Inner post of a telescoping column under a boat seat. It slides 152 mm in an outer tube and must not turn in it. Datum: the post's upper end and axis.

1. It runs in plastic bearings bored 60.6 mm.
2. A 53.6 mm plug, 20 mm long, fills the upper end. It has a channel 14.6 mm wide, whose floor is 23.35 mm from the axis, to key it. Three M4 countersunk screws enter it 10 mm down, at 45°, 165° and 285° from the channel, counter-clockwise seen from below. Nothing may stand proud.
3. In line with the channel, a tongue on the tube, 6.9 mm wide and 25 mm long with round ends, reaches in to 27.45 mm from the axis. It takes 75 N m.
4. Two guide shells with 8 mm pegs, at 90° and 270°, go on the lower end. They are 27 mm long.
5. At full height the tube's own bearing starts 208 mm down. The bearings' outer ends must span 80 mm.
6. At the lowest setting a plate lies 301.5 mm down.
7. Tipping moment is 105 N m. Wet. 10,000 a year.

The tongue travels most of the post's length, so its groove belongs in the section. That makes the post an extrusion, in 6061-T6, sawn to length and anodised for the wet and the sliding.

It is 60.3 mm across with a 3.2 mm wall. Tipping gives 105,000 / 7,800 mm³ = 13 MPa, so fits matter more than strength.

The groove is 7 mm wide and 3 mm deep, nearly the whole wall. A rib 13 mm wide inside puts 3 mm of metal behind it, and the same rib keys the plug. The tongue pushes with 75 N m / 28.8 mm = 2.6 kN. Its straight side is 18 mm long and meets 1.7 mm of flat wall between the groove's rounded corners, about 31 mm². That makes 84 MPa, about a third of the alloy's 240 MPa yield.

At 298.5 mm long, the post clears the plate by 3 mm, and the bearings span 90.5 mm at full height.

Two 8.3 mm holes, 13.5 mm from the lower end, take the pegs. At the top, three countersinks are sunk 0.4 mm deeper than flush, so the screw heads can't score the bearing.

The model, in OpenSCAD:

```openscad
// Post, drawn upside down: z = 0 is its upper end, and z runs down it.

$fn = 96;

LOWEST = 364;
FLOOR_TOP = 34;
LINER_T = 2.5;
POST_D = 60.3;
POST_WALL = 3.2;
POST_R = POST_D / 2;
GROOVE_W = 7;
GROOVE_DEPTH = 3;
GROOVE_WALL = 3;
GUIDE_L = 27;
PEG_HOLE = 8.3;
PEGS = [90, 270];
PLUG_SCREWS = [45, 165, 285];
SINK = 0.4;
ADAPTER_Z = FLOOR_TOP + LINER_T;
CROWN_H = 17.5;
PLUG_L = 20;
POST_Z = ADAPTER_Z + CROWN_H;
HUB_Z = 8.5;
POST_L = LOWEST - HUB_Z - 3 - POST_Z;

RIB_W = GROOVE_W + 2 * GROOVE_WALL;
RIB_R = POST_R - GROOVE_DEPTH - GROOVE_WALL;

// The section of a round bar with a groove along its -y side, its floor at y = top.
module notched(r, width, depth, top, corner) {
    offset(r = 0.5) offset(delta = -0.5)
        difference() {
            circle(r, $fn = 192);
            translate([0, top - depth / 2])
                offset(r = corner)
                    square([width - 2 * corner, depth - 2 * corner], center = true);
        }
}

// Places children on the column with their z pointing outward; angle 0 is the groove.
module radial(r, angle, z) {
    rotate([0, 0, angle - 90])
        translate([r, 0, z])
            rotate([0, 90, 0])
                children();
}

// A clearance hole from z = 0 downward, for a 90 degree head.
module countersunk(d, head) {
    rotate_extrude()
        polygon([[0, 1], [head / 2 + 1, 1], [d / 2, (d - head) / 2], [d / 2, -6], [0, -6]]);
}

module bore() {
    notched(POST_R - POST_WALL, RIB_W, 12, -RIB_R, 1);
}

module post() {
    difference() {
        linear_extrude(POST_L)
            difference() {
                notched(POST_R, GROOVE_W, 8, GROOVE_DEPTH - POST_R, 0.5);
                bore();
            }

        for (a = PEGS)  // for the guide bushing's pegs
            radial(POST_R, a, POST_L - GUIDE_L / 2)
                cylinder(d = PEG_HOLE, h = 10, center = true);

        for (a = PLUG_SCREWS)  // for the adapter's screws
            radial(POST_R - SINK, a, PLUG_L / 2)
                countersunk(4.3, 8.96);
    }
}

post();
```
